We need the top cover of a small indoor quadcopter; it must also keep the blades off any wall the craft flies into. Measure x and y from the craft's centre, x along its length from nose to tail, and z up from the motors' lower ends.

Four propellers, 34 mm across, turn about (±22, ±29.5), with their tips between z 18.5 and 20.9. The board's top is at z 23.4, 51.6 mm long and 29.4 wide at most; parts on it reach z 27.4.

The frame below has a deck with its top at z 18.3; it reaches 0.3 mm into the cover's hollow, with a gap of 0.2 mm all round. From each rotor axis a 2.5 mm wide arm runs inward at 46° to x. At 120° either side of it, a strut tip 1.5 wide and 1.0 high, its top at z 18, reaches 19.1 mm from the axis. Behind the tip the strut's head, 2.8 wide, ends 18.15 mm from the axis and props the guard from inside. Screws, 1.4 × 5 mm, come from below at (±23, 0), heads at z 21.4, and (0, ±21.5), heads at z 16.4.

A landing puts up to 5 N on each motor mount, partly passed on by the struts. Yearly need: 200,000.

The guard and the cover are one polypropylene moulding, so the crown carries the rings along their inner sides. Each ring is 41 mm outside with a 36.6 mm bore, which leaves about 1.5 mm round the blades. Its outer side is only 2.5 mm high, to save weight; it is a bumper and no finger guard.

The skin is 0.9 mm, with 1.1 mm in the raised spine to lead the melt from a central gate toward the rings.

Under each ring hang two ears, 1.1 mm thick, with eyes for the strut tips. A ramp below each eye springs the ring outward as the cover goes down. The eyes flare outward so that side slides can draw. A fork straddles each arm with 0.1 mm of play a side.

Four 3 mm bosses with 1.1 mm pilots take the screws; the end pair presses on the board. Slots 1 mm wide in the stepped side panels vent the hollow.

CAD program (build123d, mm):

```python
"""Upper shell."""

import math
from functools import cache
from build123d import *

ROTOR_X, ROTOR_Y = 22, 29.5
CORNERS = [(1, -1), (-1, -1), (-1, 1), (1, 1)]  # rotors 1 to 4; 1 and 3 turn anticlockwise
ROTORS = [(sx * ROTOR_X, sy * ROTOR_Y) for sx, sy in CORNERS]
WALL = 0.9
RING_R, BORE_R = 20.5, 18.3
RIM_Z, RING_TOP, CROWN_RISE = 18, 20.5, 7.8
SHELL_DRAFT, SHELL_EDGE = 3, 0.6
NOSE_X, NOSE_R, TAIL_X, TAIL_R, WAIST_R = 27.6, 7, 29.4, 10, 1.8
CROWN_ACROSS = [(0, 1), (8, 0.97), (13, 0.84), (18, 0.59), (24, 0.32), (30, 0.14), (37, 0.03), (44, 0), (52, 0)]  # y, share of the rise
CROWN_ALONG = [(0, 1), (8, 1), (15, 0.99), (22, 0.94), (28, 0.73), (33, 0.42), (38, 0.13), (44, 0.01)]  # x, share of the rise
SPINE_TOP, SPINE_END, SPINE_SINK = 29.2, 25, 27  # the spine arches down into the crown at both ends
SPINE_FOOT, SPINE_FLAT, SPINE_BEVEL, SPINE_CAMBER = 10, 8.8, 1.6, 0.25
SPINE_LEADER = 0.2  # its skin is so much thicker, to lead the melt from the gate toward the rings
ROOM_X, ROOM_Y = 35, 29  # the hollow ends where the rings begin
PANEL_RIM = 2.8
TREADS = [(12.8, 26, 17, 25), (17, 24.3, 24, 23.2)]  # y and z at the inner and outer edge of each louvre tread
VENT_W = 1
EAR_W, FORK_W, EAR_H, EAR_T, EAR_LEAN, EAR_BLEND = 5, 8, 2, 1.1, 15, 1.2  # under each ring hang two ears for the struts and a fork for the arm
EAR_RAMP, FORK_PLAY = (0.5, 0.8), 0.1  # the ramp springs the ring outward over a strut's tip
EYE_W, EYE_H, EYE_FLARE = 1.7, 1.1, 18
END_SCREW_X, SIDE_SCREW_Y = 23, 21.5
END_SEAT_Z, SIDE_SEAT_Z = 21.4, 16.4
SCREW_L = 5
PILOT_D = 1.1
BOSS_D = 3
ARM_ANGLE, STRUT_TURN = 46, 120  # the arm's angle to the spine; the struts stand a third of a turn from it
SPLIT_Z = 17.5
ARM_W = 2.5
STRUT_HEAD = 2.8
DECK_Z = SPLIT_Z
DECK_T = 0.8
DECK_TOP = DECK_Z + DECK_T
BOARD_Z = 22.6
BOARD_T = 0.8
ON_BASE = (Align.CENTER, Align.CENTER, Align.MIN)


def slope(degrees):
    return math.tan(math.radians(degrees))


def polar(centre, radius, degrees):
    return (centre[0] + radius * math.cos(math.radians(degrees)), centre[1] + radius * math.sin(math.radians(degrees)))


def post(d, z0, z1, draft=1.0, at=(0, 0)):
    """A round post or core pin, d across at z0, that narrows toward z1."""
    high, base = abs(z1 - z0), Plane((*at, z0), x_dir=(1, 0, 0), z_dir=(0, 0, z1 - z0))
    return Solid.make_cone(d / 2, d / 2 - high * slope(draft), high, base) if draft else Solid.make_cylinder(d / 2, high, base)


def drafted(face, z0, z1, draft=1.0):
    """A plan outline at z0, drawn up or down to z1 with draft."""
    with BuildPart(mode=Mode.PRIVATE) as block:
        flat = Pos(0, 0, z0) * face
        extrude(flat if z1 > z0 else -flat, abs(z1 - z0), taper=draft)
    return block.part


def rounded(w, h, r, at=(0, 0)):
    """A rectangle with round corners, as a plan outline."""
    face = Face.make_rect(w, h)
    return Pos(*at) * (face.fillet_2d(r, face.vertices()) if r else face)


def arm_heading(sx, sy):
    """From a rotor's axis along its arm, toward the middle."""
    return math.degrees(math.atan2(-sy * math.sin(math.radians(ARM_ANGLE)), -sx * math.cos(math.radians(ARM_ANGLE))))


PODS = [Location((*at, 0), (0, 0, arm_heading(*corner))) for at, corner in zip(ROTORS, CORNERS)]  # x runs along the arm
STRUTS = [pod * Rot(0, 0, turn) for pod in PODS for turn in (STRUT_TURN, -STRUT_TURN)]
END_SCREWS = [(s * END_SCREW_X, 0) for s in (-1, 1)]
SIDE_SCREWS = [(0, s * SIDE_SCREW_Y) for s in (-1, 1)]


def shell_plan(inset, z):
    """Four rings, joined by a notch at nose and tail and a small waist on each side."""
    ring = RING_R - inset
    waist_y = ROTOR_Y + math.sqrt((RING_R + WAIST_R) ** 2 - ROTOR_X ** 2)
    to_waist = math.degrees(math.atan2(waist_y - ROTOR_Y, -ROTOR_X))
    at_waist = polar((ROTOR_X, ROTOR_Y), ring, to_waist)
    edges = []
    for sx, end, radius in ((-1, NOSE_X, NOSE_R), (1, TAIL_X, TAIL_R)):
        dx, dy = end + radius - ROTOR_X, -ROTOR_Y
        normal = math.degrees(math.atan2(dy, dx) + math.acos((RING_R + radius) / math.hypot(dx, dy)))
        on_ring, on_notch = polar((ROTOR_X, ROTOR_Y), ring, normal), polar((end + radius, 0), -radius - inset, normal)
        spot = lambda p, sy: (sx * p[0], sy * p[1], z)
        edges.append(Edge.make_three_point_arc(spot(on_notch, 1), spot((end - inset, 0), 1), spot(on_notch, -1)))
        for sy in (1, -1):
            edges.append(Edge.make_line(spot(on_notch, sy), spot(on_ring, sy)))
            edges.append(Edge.make_three_point_arc(spot(on_ring, sy), spot((ROTOR_X, ROTOR_Y + ring), sy), spot(at_waist, sy)))
    for sy in (1, -1):
        edges.append(Edge.make_three_point_arc((at_waist[0], sy * at_waist[1], z), (0, sy * (waist_y - WAIST_R - inset), z), (-at_waist[0], sy * at_waist[1], z)))
    return Face(Wire(edges))


def both_ways(rows):
    return [(-a, b) for a, b in rows[:0:-1]] + rows


def crown(drop):
    """All that lies under the arched top, lowered by drop."""
    sections = []
    for x, along in both_ways(CROWN_ALONG):
        top = [(x, y, RING_TOP + CROWN_RISE * along * across - drop) for y, across in both_ways(CROWN_ACROSS)]
        left, right = top[0], top[-1]
        low = [right, (x, right[1], RIM_Z - 2), (x, left[1], RIM_Z - 2), left]
        arch = Edge.make_spline(top, parameters=[p[1] for p in top])
        sections.append(Wire([arch, *(Edge.make_line(p, q) for p, q in zip(low, low[1:]))]))
    return Solid.make_loft(sections)


def spine(inset):
    """The raised, bevelled back."""
    sections = []
    for share in (-1, -0.8, -0.5, 0, 0.5, 0.8, 1):
        x = share * SPINE_END
        z = SPINE_TOP - (SPINE_TOP - SPINE_SINK) * (0.25 * share ** 2 + 0.75 * share ** 6) - inset
        flat, foot = SPINE_FLAT - inset / 2, SPINE_FOOT - inset / 2
        low = [(x, flat, z - SPINE_CAMBER), (x, foot, z - SPINE_CAMBER - SPINE_BEVEL), (x, -foot, z - SPINE_CAMBER - SPINE_BEVEL), (x, -flat, z - SPINE_CAMBER)]
        sections.append(Wire([Edge.make_three_point_arc(low[-1], (x, 0, z), low[0]), *(Edge.make_line(p, q) for p, q in zip(low, low[1:]))]))
    return Solid.make_loft(sections)


def guard_block(inset, z0):
    """The drafted plan with its four flared bores."""
    height, lean = SPINE_TOP + 1 - z0, slope(SHELL_DRAFT)
    inset += (z0 - RIM_Z) * lean
    with BuildPart(mode=Mode.PRIVATE) as block:
        loft([shell_plan(inset, z0), shell_plan(inset + height * lean, z0 + height)], ruled=True)
        for (x, y), (sx, sy) in zip(ROTORS, CORNERS):
            with Locations(Location((x, y, z0), (0, 0, 90 * sy))):
                Cone(BORE_R + inset, BORE_R + inset + height * lean, height, align=ON_BASE, mode=Mode.SUBTRACT)
    return block.part


def louvre(sy, drop):
    """What lies above the two stepped treads of one side, lowered by drop."""
    (y0, z0, y1, z1), (y2, z2, y3, z3) = TREADS
    start, end = (0.1, VENT_W - 0.1) if drop else (0, 0)
    fall = (z0 - z1) / (y1 - y0)
    steps = [(y0 + start, z0 + 1.2 - drop), (y0 + end, z0 - end * fall - drop), (y1 + start, z1 - start * fall - drop), (y2 + end, z2 - end * fall - drop),
             (y3, z3 - drop), (y3, SPINE_TOP + 2), (y0 + start, SPINE_TOP + 2)]
    with BuildPart(mode=Mode.PRIVATE) as cutter:
        with BuildSketch(Plane.YZ):
            make_face(Wire.make_polygon([(sy * y, z) for y, z in steps]).edges())
        extrude(amount=ROTOR_X - 4, both=True)
    return cutter.part


def between_rims(part):
    """Keeps a cutter off the rims that run round the bores."""
    return part.cut(*(post(2 * (BORE_R + PANEL_RIM), SPINE_TOP + 3, RIM_Z, -SHELL_DRAFT, at) for at in ROTORS))


def shell_room(wall):
    """The hollow under the crown, for a skin of this thickness."""
    with BuildPart(mode=Mode.PRIVATE) as room:
        add(crown(wall))
        add(spine(wall + SPINE_LEADER))
        add(guard_block(wall, RIM_Z - 1), mode=Mode.INTERSECT)
        add(drafted(rounded(2 * (ROOM_X + WALL - wall), 2 * (ROOM_Y + WALL - wall), 0), RIM_Z - 1, SPINE_TOP + 1, SHELL_DRAFT), mode=Mode.INTERSECT)
        for sy in (1, -1):
            add(louvre(sy, wall), mode=Mode.SUBTRACT)
    return room.part


def ear(width, thick):
    """A tab that carries the bore's wall on below the ring, blended into it, about a rotor's axis."""
    low, top, root = RIM_Z - EAR_H, RIM_Z + 0.05, width / 2 + EAR_H * slope(EAR_LEAN)
    with BuildPart(mode=Mode.PRIVATE) as tab:
        with BuildSketch(Plane.YZ.offset(BORE_R - 2)) as face:
            half = [(width / 2, low), (root, top), (root + 2, top), (root + 2, top + 1)]
            Polygon(*half, *[(-y, z) for y, z in half[::-1]], align=None)
            fillet([face.vertices().sort_by_distance((s * root, top, 0))[0] for s in (1, -1)], EAR_BLEND)
            fillet(face.vertices().group_by(Axis.Y)[0], EAR_BLEND / 2)
        extrude(amount=4)
        add(Rot(0, 0, 180) * (post(2 * (BORE_R + thick), low - 1, RIM_Z, 0) - post(2 * BORE_R, low - 1, RIM_Z, 0)), mode=Mode.INTERSECT)
    return tab.part


def eye_plan():
    """An ear's eye, which flares outward so that a slide along x or y draws from it."""
    near, far = BORE_R - 0.1, BORE_R + EAR_T + 0.2
    wide = EYE_W / 2 + (far - near) * slope(EYE_FLARE)
    return Face(Wire.make_polygon([(near, -EYE_W / 2), (far, -wide), (far, wide), (near, EYE_W / 2)]))


def strut_ear():
    """An ear with its eye, and the ramp under it."""
    low, (deep, high) = RIM_Z - EAR_H, EAR_RAMP
    with BuildPart(mode=Mode.PRIVATE) as tab:
        add(ear(EAR_W, EAR_T))
        add(drafted(eye_plan(), RIM_Z - EYE_H, RIM_Z, 0), mode=Mode.SUBTRACT)
        with BuildSketch(Plane.XZ):
            Polygon((BORE_R - 0.2, low), (BORE_R + deep, low), (BORE_R - 0.2, low + high), align=None)
        extrude(amount=STRUT_HEAD / 2 + 0.2, both=True, mode=Mode.SUBTRACT)
    return tab.part


def arm_fork():
    """Its slot widens downward, to find the arm."""
    half = ARM_W / 2 + FORK_PLAY
    with BuildPart(mode=Mode.PRIVATE) as fork:
        add(ear(FORK_W, WALL))  # its back is flush with the wall above, and passes the deck with the same gap
        with BuildSketch(Plane.YZ.offset(BORE_R - 2)):
            Polygon((half, RIM_Z), (-half, RIM_Z), (-half - 0.3, RIM_Z - EAR_H), (half + 0.3, RIM_Z - EAR_H), align=None)
        extrude(amount=4, mode=Mode.SUBTRACT)
    return fork.part


@cache
def make_upper_shell():
    with BuildPart() as shell:
        add(guard_block(0, RIM_Z))
        add(crown(0), mode=Mode.INTERSECT)
        top = shell.faces().sort_by(lambda f: f.bounding_box().min.Z)[-1]
        fillet(top.edges(), SHELL_EDGE)
        add(spine(0))
        add(shell_room(WALL), mode=Mode.SUBTRACT)
        # sunk louvre panels, each tread with a vent along its inner edge
        for sy in (1, -1):
            add(between_rims(louvre(sy, 0)), mode=Mode.SUBTRACT)
            for y, z, _, _ in TREADS:
                add(between_rims(Pos(0, sy * (y + VENT_W / 2), z) * Box(2 * ROTOR_X - 8, VENT_W, 4, mode=Mode.PRIVATE)), mode=Mode.SUBTRACT)
        # screw bosses
        for places, foot, root, seat in ((END_SCREWS, BOARD_Z + BOARD_T, 27.3, END_SEAT_Z), (SIDE_SCREWS, DECK_TOP, 23, SIDE_SEAT_Z)):
            for at in places:
                add(post(BOSS_D, foot, root, -1, at))
                add(post(PILOT_D, foot, seat + SCREW_L + 0.6, 0.5, at), mode=Mode.SUBTRACT)
        # ears for the struts' tips, and forks that straddle the arms
        eyed, fork = strut_ear(), arm_fork()
        add([*(place * eyed for place in STRUTS), *(place * cheek for place in PODS for cheek in fork.solids())])
    return shell.part


result = make_upper_shell()
```
